- In a chilled drawer store, a fan at the back blows cold air forward along the samples. This part carries the fan and divides the chamber, so that air returns to the cooler mainly through ducts along the side walls.
- Datum: the fan's axis, at the front ends of four standoffs. These have M3 threads at ±47.5 mm across and ±48 mm up.
- Fan: 80 x 80 x 25 mm, 85 g, behind the datum plane. Its M4 screws come from behind, on a 71.5 mm square.
- An air sensor in an M3 ring lug, 7 mm across, sits behind the plane, below the fan. Its screw also comes from behind.
- Ducts: inner faces 71 mm to either side, ending 3 mm behind the plane. Drawer slides pass at 71.7 mm.
- Roof 60 mm above the axis, floor 129.6 mm below. Condensate runs back along the floor to a drain behind.
- Drawers stop 21 mm in front. With them out, staff clean the chamber by hand, with water and 70% ethanol.
- 300 a year.

Without a wall round the fan, its air would turn straight back to the cooler and miss the samples. A flat plate is enough, as it carries only an 85 g fan and a small sensor, so it is laser-cut from 1.5 mm 5052 aluminium with no folds and anodised against the wet. The laser leaves sharp edges, and staff wipe the plate by hand, so all of them, the slots' too, are broken by 0.3 mm before anodising, except at the five holes for clinch nuts. These stay square, as the nuts grip by the metal at the hole's edge, and are covered once fan and sensor are on.

It fills the section closely: 141 mm wide, which leaves 0.5 mm to the ducts, and about 0.6 mm below the roof. At the floor the gap is 2.6 mm, so condensate from the front can run under it to the drain.

The air passes 18 slots, 5 mm wide, which keep fingers off the blades during cleaning. They open about 2,500 mm², so 25 m³/h goes through at 2.8 m/s.

Fan and sensor are screwed on from behind, so their holes are sized for clinch nuts, which need no spanner in front: four of 5.4 mm for M4 and one of 4.2 mm for M3. The sensor's hole lies 46 mm below the axis, which keeps its lug 2.5 mm clear of the fan and in the returning air.

The part in build123d (millimetres):

```python
"""Baffle. It parts the chamber, so that the air comes back to the cooler mainly by the ducts.

It is drawn lying on its back, with the fan's axis at the origin: y points up in the chamber, and z to the front.
"""

import math
from build123d import *

SIDES = (-1, 1)
T = 1.52  # the sheet's thickness
EDGE = 0.3  # the cut edges are broken by this before anodising, for hands that wipe them
CLEAR = {2.5: 2.9, 3: 3.4, 4: 4.5}
CLINCH = {3: (4.2, 6.3, 1.5), 4: (5.4, 7.9, 2)}  # hole, body diameter, body height
COOLER_Z = 145
COLLAR_SCREW_X = 47.5
COLLAR_SCREW_Z = 30
BAFFLE_POST_Z = 48
BAFFLE_W = 141
BAFFLE_Z = (18, 204.4)
AIR_SENSOR_Z = -46
INNER_FAN = (80, 71.5, 35)
GRILLE_SLOT, GRILLE_PITCH = 5, 7.5
COLLAR_SCREWS, BAFFLE_POSTS = ([(s * COLLAR_SCREW_X, k * z) for s in SIDES for k in SIDES] for z in (COLLAR_SCREW_Z, BAFFLE_POST_Z))


def square(pitch):
    return [(s * pitch / 2, k * pitch / 2) for s in SIDES for k in SIDES]


def drilled(places, d, depth=None):
    with Locations(*places):
        Hole(d / 2, depth) if depth else Cylinder(d / 2, 40, mode=Mode.SUBTRACT)


def grille(fan):
    """A fan's air slots and screw holes."""
    side, pitch, _ = fan
    radius, count = side / 2 - 3, int((side - 10) / GRILLE_PITCH)
    with BuildSketch() as holes:
        for k in range(count):
            x = (k - (count - 1) / 2) * GRILLE_PITCH
            long = round(math.sqrt(radius**2 - x**2)) - 2
            with Locations(*[(x, s * (long / 2 + 2)) for s in SIDES]):
                SlotOverall(long, GRILLE_SLOT, rotation=90)
        with Locations(*square(pitch)):
            Circle(CLEAR[4] / 2)
    return holes.sketch


def rounded(x0, y0, x1, y1, radius):
    """A rectangle with round corners, by its edges."""
    with BuildSketch() as shape:
        with Locations(((x0 + x1) / 2, (y0 + y1) / 2)):
            RectangleRounded(abs(x1 - x0), abs(y1 - y0), radius)
    return shape.sketch


with BuildPart() as baffle:
    with BuildSketch():
        add(rounded(-BAFFLE_W / 2, BAFFLE_Z[0] - COOLER_Z, BAFFLE_W / 2, BAFFLE_Z[1] - COOLER_Z, 3))
        add(grille(INNER_FAN), mode=Mode.SUBTRACT)
    extrude(amount=T)
    drilled(BAFFLE_POSTS, CLEAR[3])
    for face in (0, -1):  # back and front; the clinch nuts' holes are cut to size after this, and stay square
        chamfer(baffle.faces().sort_by(Axis.Z)[face].edges(), EDGE)
    drilled(square(INNER_FAN[1]), CLINCH[4][0])
    drilled([(0, AIR_SENSOR_Z)], CLINCH[3][0])

result = baffle.part
```
